- Carries two fuel tanks and a starter battery in a washer's skid, at most 55 kg in all.
- Datum: its centre. It rests on two end rails, 30 mm wide, whose outer faces are 980 mm apart. Upright hoops each side leave 430 mm between them.
- The tanks are 417 mm wide and must not shift sideways.
- M5 screws for the tanks' clips: on the centre line at -478, -100, -59 and +319 mm. The first stands over an end rail, which has a 15 mm hole right through for its nut and socket. For the battery's strap: at +400 mm, 118 mm each side.
- A 17 mm hose in a 34 mm grommet passes down at -80 mm, 163 mm to one side.
- Bumps of 3 g; spray, and spilt fuel.
- 300 a year.

The tray is supported only at its ends, so it must act as a beam 920 mm long. At 3 g the 55 kg become about 1,620 N, or 186,000 Nmm if evenly spread. A flat 3 mm sheet, 428 mm wide, would see nearly 290 MPa, above the 235 MPa yield of S235. Folding up both long edges to 25 mm brings that down to about 165 MPa.

The same edges keep the tanks in place: 422 mm inside leaves 5 mm for a 417 mm moulding. Outside, the tray is 428 mm wide, which clears the hoops by 1 mm on each side; at the full 430 mm between them, a fold half a millimetre out would make it jam. The short ends stay open, so spills and spray run off, and the floor lies flat on the rails for welding.

It is laser-cut with its six 5.5 mm screw holes and the 34 mm hose hole, then bent twice. No corner needs closing. It is powder-coated with the skid.

The model, in CadQuery:

```python
"""Tray."""

import cadquery as cq

SIDES = -1, 1
SHEET = 3
SKID = 30
CLEAR = 5.5
SKID_X = -1010
SKID_HALF = 490
EDGE = SKID_HALF - SKID / 2
HOOP_Y = (SKID / 2, EDGE)
HEATER_Y = sum(HOOP_Y) / 2
COIL_R = (141, 163)
FUEL_L = 300
FUEL_LEDGE = (24, 26)
FUEL_X = (-1299, -880)
CLIP_X = FUEL_L / 2 + FUEL_LEDGE[0] + 15
BATTERY_X = -610
STRAP_Y = 118
TRAY_GAP = 1  # to the hoops on each side, for the folds' tolerance
TRAY_W, TRAY_HOLE, TRAY_HOLE_D = HOOP_Y[1] - HOOP_Y[0] - SKID - 2 * TRAY_GAP, (-1090, HEATER_Y - COIL_R[1]), 34


def block(width, r):
    """Block as long as the tray, with its two long bottom edges rounded."""
    return (
        cq.Workplane("XY")
        .box(2 * SKID_HALF, width, 25, centered=(True, True, False))
        .edges("|X and <Z")
        .fillet(r)
    )


CLIP_SCREWS = [(x + s * CLIP_X, HEATER_Y) for x in FUEL_X for s in SIDES]
STRAP_SCREWS = [(BATTERY_X, HEATER_Y + s * STRAP_Y) for s in SIDES]
TRAY_SCREWS = CLIP_SCREWS + STRAP_SCREWS

tray = block(TRAY_W, 2 * SHEET).cut(block(TRAY_W - 2 * SHEET, SHEET).translate((0, 0, SHEET)))
for places, d in ((TRAY_SCREWS, CLEAR), ([TRAY_HOLE], TRAY_HOLE_D)):
    tray = tray.cut(
        cq.Workplane("XY")
        .pushPoints([(x - SKID_X, y - HEATER_Y) for x, y in places])
        .circle(d / 2)
        .extrude(SHEET)
    )

result = tray
```
